On the side of a robot's elbow away from its reducer, a hollow journal must carry the forearm's support bearing and let a 15 mm cable bundle pass through the joint with room to bend. It is fixed in a bolted aluminium cheek, in a 66 mm bore 13 mm deep; from the cheek's face, the bearing (70 by 90 by 10 mm) occupies 1.5 to 11.5 mm, its outer ring is fixed in the swinging elbow, and it must not be loaded endways as parts warm up. The radial load is at most 3.6 kN, the joint swings through 276°, and 5,000 pieces are needed a year.

Because the outer ring is fixed, the float has to happen here, on the inner ring. The journal is therefore 69.98 mm, a sliding fit, and a collar stops 0.5 mm short of the bearing.

The collar is 1 mm thick and 76 mm across. It seats on the cheek's face and sets the depth as the trunnion is pressed home. The pressed end is 66.06 mm by 12 mm, so it cannot bottom in the 13 mm bore.

A 58 mm bore runs right through, leaving the cable plenty of space. The thinnest wall is then 4 mm. At the cheek's face the load bends it by 3.6 kN × 6.5 mm = 23 N m, which is only 2 MPa.

It is turned from C45 with the journal first, and blackened. The journal ends flush with the bearing.

CAD program (OpenSCAD, mm):

```openscad
// Elbow trunnion.

$fn = 192;

ELBOW_BEARING = [70, 90, 10];  // bore, outside, width
PRESS = 0.04;
FLOAT = 0.5;
FLOAT_FIT = 0.02;

ELBOW_TRUNNION = [66, 12, 58];  // seat, its length, bore

edge = 0.4;
gap = 1.5;
collar = gap - FLOAT;
start = -ELBOW_TRUNNION[1];
end = gap + ELBOW_BEARING[2];

seat_r = (ELBOW_TRUNNION[0] + PRESS + floor(ELBOW_TRUNNION[0] / 50) * 0.02) / 2;
collar_r = (ELBOW_BEARING[0] + floor((ELBOW_BEARING[1] - ELBOW_BEARING[0]) / 3)) / 2;
bearing_r = (ELBOW_BEARING[0] - FLOAT_FIT) / 2;
bore_r = ELBOW_TRUNNION[2] / 2;

// Points (r, z) with z rising, and every free edge chamfered.
outside = [
    [seat_r - edge, start],
    [seat_r, start + edge],
    [seat_r, 0],
    [collar_r - edge, 0],
    [collar_r, edge],
    [collar_r, collar - edge],
    [collar_r - edge, collar],
    [bearing_r, collar],
    [bearing_r, end - edge],
    [bearing_r - edge, end]
];

// The bore, from the top down.
inside = [
    [bore_r + edge, end],
    [bore_r, end - edge],
    [bore_r, start + edge],
    [bore_r + edge, start]
];

rotate_extrude()
    polygon(concat(outside, inside));
```
